- Guides the post that raises and lowers a cutting torch, and holds the lifting screw endways.
- Datum: upper face of an aluminium block, z up.
- Block: 28 deep, bored 16.5 right through, with M18 × 1 in its top 12.
- Post: 12.96 diameter, from below. Its end moves between z −18.1 and 1.9. The shoulder at its foot must be stopped at z −28.1.
- Lifting screw: 9.96 shaft leading up, with a collar below it, 12.6 across and 2.5 thick. The collar takes 20 N upward; a knob, 15 across at its foot, rests on top and takes 20 N downward.
- Radiant heat and dust.
- 400 a year.

Post, screw and block share one axis, so a single turned brass bush serves all three. Brass doesn't rust, and at hand speed it needs no separate bearing.

A 13 bore guides the post. At the top of its travel the post ends at z 1.9 and the collar needs 2.5, so the inner shoulder is at z 5, which leaves 0.6. Above it a 10 bore, 6 long, guides the screw over the 5 mm between its chamfers, and the bush ends at z 11, where the knob rests.

The lower end reaches z −28.1, just past the block, so the post's shoulder strikes brass and not the aluminium. The bush screws in by its M18 × 1 thread, with a 16.6 relief under the head so that it seats flat. The head is a 19 mm hexagon for a spanner. At the lowest setting only 10 mm of post is still in the bush, 9 of it guided between the chamfers, the price of a short block.

The part in build123d (millimetres):

```python
"""Lift bush. The block's upper face, the datum, lies at z = BLOCK_TOP (81.1) here."""

import math
from build123d import *

RAIL_T = 3.04
RIB_H = 3
RAIL_TOP = RAIL_T + RIB_H
TREAD_D = 62
AXLE_Z = RAIL_TOP + TREAD_D / 2
SLOPE = 30
BAR_AT = (-42, 59)
BEVEL_Z = 31
BLOCK_SIZE = (23, 72.5, 28)
POST_D = 13
BUSH_H = 11
LIFT_RANGE = (-8, 12)
TEE_R = 10
BODY = Location((0, 0, AXLE_Z), (0, -SLOPE, 0))
Z = Vector(0, 0, 1)


def polar(r, angle, about=(0, 0)):
    return about[0] + r * math.cos(math.radians(angle)), about[1] + r * math.sin(math.radians(angle))


def side_point(point, y=0):
    return Vector(point[0], y, point[1])


def from_body(point):
    return (BODY * Pos(point)).position


LIFT_X, _, BAR_Z = from_body(side_point(BAR_AT))
BLOCK_TOP = BAR_Z + BLOCK_SIZE[2] / 2


def outline(points, plane=Plane.XY):
    """A closed outline through points (x, y), or (x, y, radius) at a rounded corner."""
    corners = []
    for before, point, after in zip(points[-1:] + points[:-1], points, points[1:] + points[:1]):
        here = Vector(*point[:2])
        back, on = (Vector(*before[:2]) - here).normalized(), (Vector(*after[:2]) - here).normalized()
        if len(point) < 3 or not point[2]:
            corners.append([here])
            continue
        half = math.radians(back.get_angle(on)) / 2
        reach, rise = point[2] / math.tan(half), point[2] / math.sin(half) - point[2]
        corners.append([here + back * reach, here + (back + on).normalized() * rise, here + on * reach])
    edges = []
    for corner, following in zip(corners, corners[1:] + corners[:1]):
        if len(corner) == 3:
            edges.append(Edge.make_three_point_arc(*corner))
        if (following[0] - corner[-1]).length > 1e-6:
            edges.append(Edge.make_line(corner[-1], following[0]))
    return plane * Face(Wire(edges))


def profile(start, outside, inside=(), edge=0.4):
    """Half section (r, z) of a turned piece. From z = start each row (diameter, z) runs on to its z; two diameters make a cone.
    Corners are chamfered by edge as lead-ins, but for those of narrow grooves."""
    def run(rows):
        points, z = [], start
        for d, end in rows:
            first, last = d if isinstance(d, tuple) else (d, d)
            points += [p for p in ((first / 2, z), (last / 2, end)) if p not in points[-1:]]
            z = end
        return points

    ring = run(outside) + run(inside or [(0, outside[-1][1])])[::-1]
    points = [Vector(*p) for p in ring]
    count = len(points)
    turn = [(points[k] - points[k - 1]).normalized().cross((points[(k + 1) % count] - points[k]).normalized()).Z for k in range(count)]
    result = []
    for k, here in enumerate(points):
        back, on = points[k - 1] - here, points[(k + 1) % count] - here
        groove = any(turn[(k + s) % count] < -0.99 > turn[(k + 2 * s) % count] and turn[(k + 2 * s) % count] < -0.99
                     and abs(points[(k + s) % count].Y - points[(k + 2 * s) % count].Y) < 3 for s in (-1, 1))
        size = math.floor(min(edge, 0.4 * back.length, 0.4 * on.length) * 10 + 1e-6) / 10
        if turn[k] > 0.99 and here.X > 0 and size >= 0.2 and not groove:
            result += [tuple(here + way.normalized() * size)[:2] for way in (back, on)]
        elif abs(turn[k]) > 1e-9:
            result.append(ring[k])
    return result


def half_section(points):
    return outline(points, Plane.XZ)


def hexagon(af, z0, z1):
    return Solid.extrude(outline([polar(af / math.sqrt(3), a) for a in range(0, 360, 60)], Plane.XY.offset(z0)), Z * (z1 - z0))


TEE_TOP, BUSH_TOP, BUSH_AF = BEVEL_Z + TEE_R, BLOCK_TOP + BUSH_H, 19.05
LIFT_BUSH = profile(TEE_TOP + LIFT_RANGE[1], [(16.46, BLOCK_TOP - 10), (18, BLOCK_TOP - 1.8), (16.6, BLOCK_TOP), (22, BUSH_TOP)], [(POST_D, BUSH_TOP - 6), (10, BUSH_TOP)], edge=0.5)

with BuildPart() as bush:
    revolve(half_section(LIFT_BUSH), Axis.Z)
    add(hexagon(BUSH_AF, 0, BUSH_TOP), mode=Mode.INTERSECT)

result = bush.part
```
